Return rollers hold up the top run of a toy's rubber track. This piece is the outboard disc and the bearing of one roller; 18,000 are needed a year. Positions are from the track's middle plane, outboard positive.

1. It turns on a fixed ABS post that tapers from 5.0 mm at -11 to 4.6 mm at its end, +7.7. A washer 6 mm across closes that end, and a flat wall stands at -11.
2. The belt's inner face runs 7.75 mm from the post's axis. Guide horns under it are 3.4 mm high, and 3.1 mm wide at the belt, 1.8 mm at the tip.
3. An inboard disc seats at -6. Its bore is 7.5 mm across and 1.5 mm long.
4. Load 2 N, about 280 rpm, no grease.

The horns leave little room. They reach to 7.75 - 3.4 = 4.35 mm from the axis, so I keep the sleeve between the discs within 4.15 mm in radius. The post's bore takes the inside of that.

Disc and sleeve are one ABS moulding. ABS on an ABS post is a poor pair for a loaded bearing, but 2 N over some 18 mm of length is only about 0.02 MPa.

The bore follows the post's taper with 0.1 mm all round, so the roller bears over its whole length, and the core draws easily. The sleeve ends 0.2 mm from the wall and the web 0.2 mm under the washer, which leaves the roller free when the screw is tight. A step at -6 mm seats the other disc. The disc is 15.5 mm across, with a rounded outer edge and a sunk web 1.5 mm thick.

CAD program (FreeCAD, mm):

```python
"""Roller outer."""

import FreeCAD as App
import Part
from FreeCAD import Vector
from math import radians, tan

DRAFT = 0.6
TRACK_X = 57.5
ROLLER_D = 15.5
ROLLER_W = 4
ROLLER_OUT = 8.8
POST_ROOT, POST_TIP, POST_END, ROLLER_SLEEVE = 5.2, 4.6, 65.2, 3.7
TOWER_DEPTH = 9.5
TUB_HALF = 37


def slope(length):
    """What the draft takes off a face of that length."""
    return length * tan(radians(DRAFT))


def turned(profile):
    """A half section of (r, z) points, revolved about z."""
    points = [Vector(r, 0, z) for r, z in profile]
    face = Part.Face(Part.makePolygon(points + points[:1]))
    return face.revolve(Vector(0, 0, 0), Vector(0, 0, 1), 360)


def post_r(x):
    """Radius of a roller's post at x, counted from the toy's middle; the track's middle plane is at TRACK_X."""
    return (POST_ROOT + (POST_TIP - POST_ROOT) * (x - TUB_HALF) / (POST_END - TUB_HALF)) / 2


def roller_disc(bore_r):
    """A disc with a round rim and a sunk web; its outer face is at ROLLER_OUT."""
    r, face, back = ROLLER_D / 2, ROLLER_OUT, ROLLER_OUT - ROLLER_W
    disc = turned([(bore_r, back + 1.2), (r - 1.8, back + 1.2), (r - 1.6, back), (r, back), (r - slope(ROLLER_W), face),
                   (r - 2.1, face), (r - 2.6, face - 1.3), (bore_r, face - 1.3)])
    rim = [e for e in disc.Edges if e.BoundBox.ZMin > face - 0.01]
    return disc.makeFillet(0.8, rim)


web, end = ROLLER_OUT - ROLLER_W + 1.2, TUB_HALF + TOWER_DEPTH + 0.2 - TRACK_X
seat, step = -web, ROLLER_OUT - 1.3
roller = roller_disc(1)
sleeve = turned([(0, web), (4.15, web), (4.15 - slope(2 * web), seat), (ROLLER_SLEEVE, seat), (ROLLER_SLEEVE, -step),
                 (ROLLER_SLEEVE - 0.1, end), (0, end)])
bore = turned([(0, step), (post_r(TRACK_X + step) + 0.1, step), (post_r(TRACK_X + end) + 0.1, end), (0, end)])

result = roller.fuse(sleeve).cut(bore).removeSplitter()
Part.show(result)
```
